A standing side plate closes one end of a geared wheel hub and carries wheel, planets and shaft. Heights run outward from the wheel's mid-plane.

- Wheel bearing: 110 mm bore, from 7.5 to 23.5; must slide on by hand. Load 1.65 kN, briefly 3.5 kN on bumps.
- Turning lip seal: 135 mm bore, 24 to 31.
- Turning gear: 94 mm outside from 7 up to 21; below 7 its flange spreads out under the wheel bearing.
- Arm: face at 32.5, with a 95 mm recess to 42; six M8 screws on a 120 mm circle, the nearest 30° either side of each planet, reaching in to 24.3 and set in thread lock.
- Planets: three needle bearings, 14 × 10, at radius 33; thrust shims bear at 22, journals end at 32. Peak 1.1 kN each.
- Spacer sleeves: three, 10 mm, at radius 34.5 between the planets, with M6 screws from outside. They must guide the plate before the planets' journals enter.
- Central shaft: ball bearing 26 × 8 from 24.5, held endways; outside it a seal 26 × 7.
- Grease inside. 300 a year.

The plate is mainly a set of concentric seats, so it is turned from bar; planet and sleeve seats are then bored on the mill. It is 7075 because the M8 arm screws have only about 8 mm of thread.

- A 96 mm cup surrounds the turning gear with 1 mm to spare. Its outside is the bearing seat, 109.98 mm, for a sliding fit.
- Beyond the seat come a 118 mm shoulder, a 135 mm seal land and a 95 mm pilot. The pilot ends at 41.5 mm, 0.5 short of the arm's recess. The lip runs on bare aluminium, so its wear must be tested. The M8 holes come out on the grease side of this lip, so the thread lock on their screws must seal them.
- The needle seats are 13.97 mm, for a press fit.
- The sleeve holes are 10.5 mm deep. With the journals 10 mm long, the sleeves enter first and set the angle.
- The 26 mm centre bore takes bearing, circlip and seal in line. The M6 heads sit in counterbores 6.5 mm deep, clear of the arm.

The part in CadQuery (millimetres):

```python
"""Brake plate."""

import math
import cadquery as cq

EDGE = 0.5  # lead-in chamfer
PRESS = 0.03  # interference of a press fit
SLIP = 0.04  # clearance of a pilot or a plain bearing, off the shaft
CLEAR = {3: 3.4, 4: 4.5, 5: 5.5, 6: 6.6, 8: 9}
CBORE = {3: 6, 4: 8, 5: 9.5, 6: 11, 8: 14}
BORE_CLIP = {26: (27.2, 1.2)}  # DIN 472
CLIP_PLAY = 0.1  # a groove is this much wider than its ring
ARM_INNER = 30
ARM_RELIEF = 2.5
ARM_PCD = 120
ARM_SCREWS = 6
HUB_MODULE = 1
SUN_TEETH = 12
WHEEL_TEETH = 54
PLANETS, PLANET_R = 3, HUB_MODULE * (SUN_TEETH + WHEEL_TEETH) / 2
HUB_BEARING, HUB_BEARING_Z, HUB_BEARING_PLAY = (110, 140, 16), 7.5, 0.02  # 61822: the turning outer ring is pressed in, N7; the standing inner ring slides on, g6, so that the plates go in and come out by hand
HUB_SEAL, HUB_SEAL_Z = (135, 150, 7), 24
PLATE_FACE, PLATE_MOUTH, PLATE_CUP_D, PLATE_SHOULDER_D, PLATE_PILOT_D = ARM_INNER + ARM_RELIEF, 8.5, 96, 118, 95
BRAKE_PLATE_FLOOR = 22
BRAKE_PLATE_END = 41.5
NEEDLE = (10, 14, 10)
NEEDLE_SEAT = 11.5
SLEEVE_R = 34.5
SLEEVE_D = 10
SLEEVE_CBORE = 6.5
SLEEVE_LEAD = 10.5  # the sleeves clock the brake plate before the planets' journals reach its needles
TAIL_BEARING = (10, 26, 8)
TAIL_BEARING_Z = 24.5
TAIL_PASSAGE_D = 22


def polar(r, angle):
    return (r * math.cos(math.radians(angle)), r * math.sin(math.radians(angle)))


def circle_of(pcd, count, start=0):
    return [polar(pcd / 2, start + 360 * k / count) for k in range(count)]


ARM_HOLES = circle_of(ARM_PCD, ARM_SCREWS, 90)
NEEDLE_HOLES, SLEEVE_HOLES = circle_of(2 * PLANET_R, PLANETS), circle_of(2 * SLEEVE_R, PLANETS, 180 / PLANETS)
TAIL_END = TAIL_BEARING_Z + TAIL_BEARING[2]


def turned(*corners):
    """A turned solid. A corner of its half section is (diameter, z)."""
    points = [(d / 2, z) for d, z in corners]
    return cq.Workplane("XZ").polyline(points).close().revolve(360, (0, 0), (0, 1))


def pins(points, d, z, height):
    return cq.Workplane("XY", origin=(0, 0, z)).pushPoints(points).circle(d / 2).extrude(height)


def plain_plate(floor, end, sleeve_seat):
    """What both side plates share: bearing seat, seal land, flange, pilot, and the seats of the planets and sleeves."""
    seat, shoulder, pilot = HUB_BEARING[0] - HUB_BEARING_PLAY, HUB_BEARING_Z + HUB_BEARING[2], PLATE_PILOT_D - SLIP
    return (
        turned(
            (0, floor),
            (PLATE_CUP_D, floor),
            (PLATE_CUP_D, PLATE_MOUTH + EDGE),
            (PLATE_CUP_D + 2 * EDGE, PLATE_MOUTH),
            (seat - 2, PLATE_MOUTH),
            (seat, PLATE_MOUTH + 1),
            (seat, shoulder),
            (PLATE_SHOULDER_D, shoulder),
            (PLATE_SHOULDER_D, HUB_SEAL_Z),
            (HUB_SEAL[0] - 2, HUB_SEAL_Z),
            (HUB_SEAL[0], HUB_SEAL_Z + 1),
            (HUB_SEAL[0], PLATE_FACE - 1),
            (HUB_SEAL[0] - 2, PLATE_FACE),
            (pilot, PLATE_FACE),
            (pilot, end - EDGE),
            (pilot - 2 * EDGE, end),
            (0, end),
        )
        .cut(pins(ARM_HOLES, 8, shoulder, PLATE_FACE - shoulder))
        .cut(pins(NEEDLE_HOLES, NEEDLE[1] - PRESS, floor, NEEDLE_SEAT))
        .cut(pins(SLEEVE_HOLES, SLEEVE_D, floor, sleeve_seat))
    )


seat, floor = TAIL_BEARING[1], BRAKE_PLATE_FLOOR
clip_d, clip_t = BORE_CLIP[seat]
clip_end = TAIL_END + clip_t + CLIP_PLAY

# passage, bearing seat and clip groove of the tail
tail_bore = turned(
    (0, floor),
    (TAIL_PASSAGE_D, floor),
    (TAIL_PASSAGE_D, TAIL_BEARING_Z),
    (seat, TAIL_BEARING_Z),
    (seat, TAIL_END),
    (clip_d, TAIL_END),
    (clip_d, clip_end),
    (seat, clip_end),
    (seat, BRAKE_PLATE_END - EDGE),
    (seat + 1, BRAKE_PLATE_END),
    (0, BRAKE_PLATE_END),
)

result = (
    plain_plate(floor, BRAKE_PLATE_END, SLEEVE_LEAD)
    .cut(tail_bore)
    .copyWorkplane(cq.Workplane("XY", origin=(0, 0, BRAKE_PLATE_END)))
    .pushPoints(SLEEVE_HOLES)
    .cboreHole(CLEAR[6], CBORE[6], SLEEVE_CBORE)
)
```
